A knee hinge in a therapy machine has two moulded nylon halves, A and B. This pin joins them, and also tells an angle sensor how far the hinge has turned.

Along the axis, from the hinge's middle plane, B's side positive:
- Half A: plain 10 mm bore from -9.5 to -0.5. The pin must stay fast in it. Its cover begins at -13.5.
- Half B: plastic bush, bore 8, from -0.5 to 9.5, turning on the pin. A steel washer, bore 8, lies on it up to 10.5, and the hinge must be held together there.
- Sensor rotor: from 13.5 to 19.5, with a 6 mm D-shaped bore, 4.5 over the flat, and a spring in it that keeps the flats together. It needs a drive without slip.
- Sensor's cap: inside face at 23.
- Load: up to 400 N across the axis, over a swing of 134°.
- Indoors, no grease. 1,000 a year.

Each neighbour wants its own diameter, so this is a stepped pin, turned in one piece from stainless 303. Any joint between hinge pin and sensor drive could slip and falsify the angle.

A 14 mm head, 2 mm thick, stops against half A. The seat behind it is 10.08 in a 10 mm bore, pressed in so that the pin turns with A. A smooth seat can't be trusted to stay fast: nylon creeps, the press fit loosens, and a pin that slips in A falsifies the angle. So a straight knurl of 0.5 mm pitch, raised to 10.3, bites into the bore from -8 to -2. Even with a friction of 0.3 in the bush, 400 N twists the pin by only 400 x 0.3 x 4 = 480 N mm. The 63 teeth, 6 long and 0.15 deep in the nylon, take that at a radius of 5.1 with 1.7 MPa. Next comes the journal, 7.96 in the 8 mm bush. At 400 N over about 8 x 9 mm the bush sees 5.6 MPa.

At 10.6, just past the washer, a groove of 6 mm diameter and 0.75 width takes a snap-on clip. It keeps the halves together, with 0.1 mm of play.

From 12.5 the pin drops to a 5.96 stub with a milled flat 1.5 mm from its centre, so 4.48 over the flat. It ends at 20, through the whole rotor and 3 mm short of the cap.

The part in build123d (millimetres):

```python
"""Sensor pin, along z from the hinge's middle plane, half B's side positive."""

from build123d import *

KNEE_GAP = 0.5
KNEE_BOSS_TOP = 9.5
KNEE_BORE = 10
KNEE_JOURNAL = 8
KNEE_PIN_END = 12.5
STUB_D, STUB_FLAT, STUB_END = 6, 1.5, 20  # the pin's flatted end drives the angle sensor's rotor


def turned(profile, bore=0, lead_in=0.3):
    """A piece turned about z from its outside (radius, z), listed from the bottom up."""
    low, high, r = profile[0][1], profile[-1][1], bore / 2
    inside = [(r + lead_in, high), (r, high - lead_in), (r, low + lead_in), (r + lead_in, low)] if bore and lead_in else [(r, high), (r, low)]
    with BuildPart() as piece:
        with BuildSketch(Plane.XZ):
            Polygon(*profile, *inside, align=None)
        revolve(axis=Axis.Z)
    return piece.part


def grooved(piece, groove):
    d, z, width = groove
    with BuildPart() as pin:
        add(piece)
        with BuildSketch(Plane.XY.offset(z)):
            Circle(d)
            Circle(d / 2, mode=Mode.SUBTRACT)
        extrude(amount=width, mode=Mode.SUBTRACT)
    return pin.part


def knurled(piece, knurl, depth=0.25):
    """A turned piece with straight teeth rolled into its outside."""
    d, low, high, teeth = knurl
    points = [Vector(d / 2 - k % 2 * depth, 0, 0).rotate(Axis.Z, 180 * k / teeth) for k in range(2 * teeth)]
    with BuildPart() as pin:
        add(grooved(piece, (d - 4 * depth, low, high - low)))  # room for the toothed ring
        with BuildSketch(Plane.XY.offset(low)):
            Polygon(*[(p.X, p.Y) for p in points], align=None)
        extrude(amount=high - low)
    return pin.part


def stepped(low, steps, edge=0.3):
    """The outside of a turned piece from (diameter, upper end) steps, its outer edges broken."""
    points = []
    for k, (d, high) in enumerate(steps):
        r = d / 2
        below, above = (steps[j][0] if 0 <= j < len(steps) else 0 for j in (k - 1, k + 1))
        points += [(r - edge, low), (r, low + edge)] if d - below > 4 * edge else [(r, low)]
        points += [(r, high - edge), (r - edge, high)] if d - above > 4 * edge else [(r, high)]
        low = high
    return points


KNEE_CLIP_Z = KNEE_BOSS_TOP + 1.1
KNEE_PIN_STEPS = [(14, -KNEE_BOSS_TOP), (KNEE_BORE + 0.08, -KNEE_GAP - 0.1), (KNEE_JOURNAL - 0.04, KNEE_PIN_END)]
KNEE_PIN, SENSOR_PIN = (stepped(-KNEE_BOSS_TOP - 2, KNEE_PIN_STEPS + stub) for stub in ([], [(STUB_D - 0.04, STUB_END)]))
KNEE_GROOVE = (6, KNEE_CLIP_Z, 0.75)  # for DIN 6799 6: diameter, lower flank, width
KNEE_KNURL = (KNEE_BORE + 0.3, -KNEE_BOSS_TOP + 1.5, -KNEE_GAP - 1.5, 63)  # straight, 0.5 pitch, on the pressed seat: diameter over the teeth, from, to, teeth

with BuildPart() as pin:
    add(knurled(grooved(turned(SENSOR_PIN), KNEE_GROOVE), KNEE_KNURL))
    with Locations((STUB_FLAT, 0, KNEE_PIN_END)):
        Box(STUB_D, STUB_D, STUB_END - KNEE_PIN_END, align=(Align.MIN, Align.CENTER, Align.MIN), mode=Mode.SUBTRACT)

result = pin.part
```
